- Back of a prosthetic hand: covers chassis and controller, and is what people see. 150 a year.
- Datum: wrist centre, X to the fingers, Y to the thumb side, Z out of the back.
- Palm cover: meets it at Z 1.5, with a lip standing 1.5 mm higher inside the seam.
- Chassis: plate top at Z -2.5; M2.5 screws come up at (15.3, -15), (44, -27) and (62, 0).
- Knuckle axes (X, Y, Z): (86.5, 27, -0.5), (87.5, 9, 5.5), (85.5, -9, 5.5), (81.5, -27, -0.5). The fingers' tails swing back to 14.1 mm behind them, at the open stop.
- Each finger's mount runs in under the cover: 7.8 mm wide, top 3.7 mm above its axis, with a 1 mm lead beside it on the -Y side.
- Thumb drum: radius 17 round (Y 19, Z -8), X 21.4 to 50.6; it turns.
- Thumb hood: sits on the drum's outer side and turns with it; swung out to the side, its upper edge rises to about Z 5.
- Wrist: 50 mm round.
- Knocks, sweat, splashes.

A thin, doubly curved shell with an arched front edge suits sintered PA12, smoothed and painted. No mould would pay at this number, and details on the edge need no extra piece.

The wall is 2 mm. At the seam I cut it back to 1 mm inside, so that the palm's lip stands in the rebate and closes the joint against dust.

The front follows the knuckles and is closed by a 1.5 mm wall, with a rolled rim of 1.7 mm radius along its edge. Four knobs on the rim run out into the back.

This wall is thinner than the rest to make room for the fingers. At its open stop the index finger's tail comes back to X 72.4, just where the face of a 2 mm wall would lie, and the ring finger's tail would clear that face by only 0.1 mm, so a painted, sintered cover would be struck. I set the face back by 0.5 mm and left the inside where it is, which gives the two tails 0.5 and 0.6 mm. At the seam the palm's front now stands 0.5 mm proud of the back's, under the fingers.

Three bosses of 6.2 mm reach down to the chassis plate, each with a hole for a threaded insert, so the screws come from the palm side and the back stays clean. Each mount gets a window 9.8 mm wide, enough for the block and its lead. The opening for the thumb's drum clears it by at least 0.5 mm round about and by 0.3 mm at each end. Toward the outside it widens for the hood, so with the thumb turned to the palm a gap of up to 4 mm stays open beside the drum.

Splashes can get in through that gap and through the windows beside the leads, so the cover alone does not protect the controller. I ask the controller's designer for a conformal coat of about 0.05 mm on its board, with the sockets masked; the board needs it before the hand is worn.

The model, in CadQuery:

```python
"""Back cover."""

import math
import cadquery as cq

FINGERS = {"index": (86.5, 27, -0.5), "middle": (87.5, 9, 5.5), "ring": (85.5, -9, 5.5), "little": (81.5, -27, -0.5)}  # knuckle axes
PRINT_PLAY = 0.3
BLOCK_W = 7.8
BLOCK_Z = (-2, 3.7)  # the shank
WIRE_D = 1
WIRE_Y = -4.6
HAND_ROWS = [(0.3, -23.5, 23.5, -23.5, 23.5, (2, 2, 2), 0), (6, -24.5, 26, -23.7, 23.3, (2, 2, 2.2), -1), (14, -27, 30.5, -22.5, 23, (2, 2, 2.7), -3),
             (26, -31.5, 34, -19, 23, (2, 2.1, 3), -3), (42, -35.5, 36.5, -15.5, 24, (2.1, 2.5, 3.3), -2), (58, -37.5, 37.5, -12.8, 26, (2.3, 3.5, 3.6), -1),
             (70, -38, 37.5, -11.5, 28, (2.5, 4.2, 3.6), -0.5), (80, -38, 37.5, -10.5, 29, (2.5, 4.2, 3.6), -0.5)]
FRONT = [(64.5, -42), (66, -27), (67, -19), (70, -9), (73, 9), (72, 27), (69.5, 42)]  # the knuckle line, seen from the back of the hand
RIM_R = 1.7  # the rolled edge of the back
RIM = [(69.8, 36.4, -1), (69.9, 35.9, 7), (70.3, 33.9, 13.2), (70.9, 30.1, 18.5), (71.9, 21.8, 24), (72.3, 9.7, 27), (71.3, 0, 27.4), (68.6, -11.3, 27), (66, -20.8, 25.9),
       (65.2, -28.9, 23.5), (64.8, -34.1, 19), (64.5, -36.6, 10.5), (64.4, -36.9, -1)]
HUMPS, HUMP_L, HUMP_NOSE = [((70.2, 32, 18.1), 3), ((71.8, 8.8, 27.8), 2.8), ((66.8, -15.6, 26.8), 2.4), ((64.2, -36.2, 19), 3.2)], 20, 2.1  # knobs on the back's rim: place and radius
COVER_WALL, SEAM_Z, LIP_H, WINDOW_L = 2, 1.5, 1.5, 20
FACE_BACK = 0.5  # the front wall's face lies this far behind the knuckle line, clear of the fingers' tails
COVER_SCREWS, COVER_BOSS_R = [(15.3, -15), (44, -27), (62, 0)], 3.1
PLATE_Z = (-6.5, -2.5)
SWING_AT = (19, -8)
DRUM_R = 17
DRUM_X = (21.4, 50.6)
SIDES = (1, -1)


def brick(x, y, z):
    """A box between three pairs of limits."""
    size = [pair[1] - pair[0] for pair in (x, y, z)]
    return cq.Workplane("XY").box(*size, centered=False).translate((x[0], y[0], z[0]))


def section(x, y0, y1, z0, z1, n, mid):
    """An outline across X, widest at the height mid. n: how full it is above at +Y, above at -Y and below; 2 is an ellipse."""
    y, half, edges = (y0 + y1) / 2, (y1 - y0) / 2, []
    for high, powers in ((z1 - mid, n[:2]), (z0 - mid, (n[2], n[2]))):
        fine = []
        for k in range(401):
            t, power = k * math.pi / 400, 2 / powers[k > 200]
            fine.append(cq.Vector(x, y + half * math.copysign(abs(math.cos(t)) ** power, math.cos(t)), mid + high * (math.sin(t) ** power if 0 < k < 400 else 0)))
        run = [0]
        for a, b in zip(fine, fine[1:]):
            run.append(run[-1] + (b - a).Length)
        points = [fine[0]]
        for k in range(1, 12):
            s = run[-1] * k / 12
            i = sum(r <= s for r in run) - 1
            points.append(fine[i] + (fine[i + 1] - fine[i]) * ((s - run[i]) / (run[i + 1] - run[i])))
        points.append(fine[-1])
        ways = [cq.Vector(0, 0, way * high).normalized() * (run[-1] / 12) for way in SIDES]
        edges.append(cq.Edge.makeSpline(points, tangents=ways, parameters=list(range(13)), scale=False))
    return cq.Wire.assembleEdges(edges)


def even(rows, count):
    """Rows at even steps, on curves that pass through the given ones without overshoot."""
    flat = [(*r[:5], *r[5], r[6]) for r in rows]
    steps = [math.hypot(b[0] - a[0], max(abs(v - u) for u, v in zip(a[1:5], b[1:5]))) for a, b in zip(flat, flat[1:])]
    rates = [[(v - u) / h for u, v in zip(a, b)] for a, b, h in zip(flat, flat[1:], steps)]
    slopes = [rates[0], *([2 * p * q / (p + q) if p * q > 0 else 0 for p, q in zip(a, b)] for a, b in zip(rates, rates[1:])), rates[-1]]
    out = []
    for i in range(count):
        s, k = i * sum(steps) / (count - 1), 0
        while k < len(steps) - 1 and s > steps[k]:
            s, k = s - steps[k], k + 1
        t, h = s / steps[k], steps[k]
        r = [(1 + 2 * t) * (1 - t) ** 2 * a + t * (1 - t) ** 2 * h * p + t * t * (3 - 2 * t) * b + t * t * (t - 1) * h * q for a, b, p, q in zip(flat[k], flat[k + 1], slopes[k], slopes[k + 1])]
        out.append((*r[:5], tuple(r[5:8]), r[8]))
    return out


def skin_rows(rows, wall=0.0, count=20):
    """Evenly spaced rows (x, y0, y1, z0, z1, n, mid). With a wall: the room inside, which runs past the open ends."""
    if wall:
        near = [(rows[max(k - 1, 0)], rows[min(k + 1, len(rows) - 1)]) for k in range(len(rows))]
        rows = [(r[0], *(r[i] + wall * math.hypot(1, (b[i] - a[i]) / (b[0] - a[0])) * (1 if i % 2 else -1) for i in range(1, 5)), *r[5:]) for r, (a, b) in zip(rows, near)]
        first, *rest, last = rows
        rows = [(first[0] - 1, *first[1:]), *rest, (last[0] + 1, *last[1:])]
    return even(rows, count)


def body(rows, wall=0.0):
    """A smooth solid through rows."""
    return cq.Workplane(obj=cq.Solid.makeLoft([section(*r) for r in skin_rows(rows, wall)]))


def knuckle_line(back=0.0):
    """All that lies behind the knuckle line."""
    line = [(x - back, y) for x, y in FRONT]
    return (
        cq.Workplane("XY")
        .moveTo(*line[0])
        .spline(line[1:], includeCurrent=True)
        .lineTo(-5, FRONT[-1][1])
        .lineTo(-5, FRONT[0][1])
        .close()
        .extrude(40, both=True)
    )


def hand_room(wall):
    return body(HAND_ROWS, wall).intersect(knuckle_line(wall))


def hump(at, radius):
    """A knob on the rim that runs out into the back of the hand."""
    knob = (
        cq.Workplane("XZ")
        .moveTo(0, -HUMP_L)
        .ellipseArc(radius, HUMP_L, -90, 0)
        .ellipseArc(radius, HUMP_NOSE, 0, 90)
        .close()
        .revolve(360, (0, 0, 0), (0, 1, 0))
    )
    place = cq.Plane(origin=at, normal=(6, at[1] / 30, at[2] / 16))
    return cq.Workplane(obj=knob.val().moved(cq.Location(place)))


half = body(HAND_ROWS).intersect(knuckle_line(FACE_BACK))

path = cq.Workplane("XY").spline(RIM)
rim_start = cq.Plane(origin=path.val().startPoint(), normal=path.val().tangentAt(0))
half = half.union(cq.Workplane(rim_start).circle(RIM_R).sweep(path, transition="transformed"))
for at, radius in HUMPS:
    half = half.union(hump(at, radius))

half = half.cut(hand_room(COVER_WALL))
half = half.cut(brick((-5, 90), (-50, 50), (SEAM_Z - 40, SEAM_Z)))

# the palm's lip stands in the back's rebate
half_wall_room = hand_room(COVER_WALL / 2)
half = half.cut(half_wall_room.intersect(brick((8, 60), (-50, 50), (SEAM_Z - 0.5, SEAM_Z + LIP_H + PRINT_PLAY))))

screws = cq.Workplane("XY", origin=(0, 0, PLATE_Z[1])).pushPoints(COVER_SCREWS)
half = half.union(screws.circle(COVER_BOSS_R).extrude(35).intersect(half_wall_room))
screws = cq.Workplane("XY", origin=(0, 0, PLATE_Z[1])).pushPoints(COVER_SCREWS)
half = half.cut(screws.circle(3.5 / 2).extrude(6))

# the opening that the thumb's drum and hood turn in
y, z = SWING_AT
drum_l = DRUM_X[1] - DRUM_X[0] + 0.6
half = half.cut(
    cq.Workplane("YZ", origin=(DRUM_X[0] - 0.3, 0, 0))
    .polyline([(y, z), (y, z - 30), (y + 30, z - 30), (y + 30, z + 32)])
    .close()
    .extrude(drum_l)
    .moveTo(y, z)
    .circle(DRUM_R + 0.5)
    .extrude(drum_l)
)

for kx, ky, kz in FINGERS.values():  # a window for each knuckle block and the lead beside it
    half = half.cut(brick((kx - WINDOW_L, kx), (ky + WIRE_Y - WIRE_D, ky + BLOCK_W / 2 + PRINT_PLAY), (SEAM_Z, kz + BLOCK_Z[1] + PRINT_PLAY)))

result = half
```
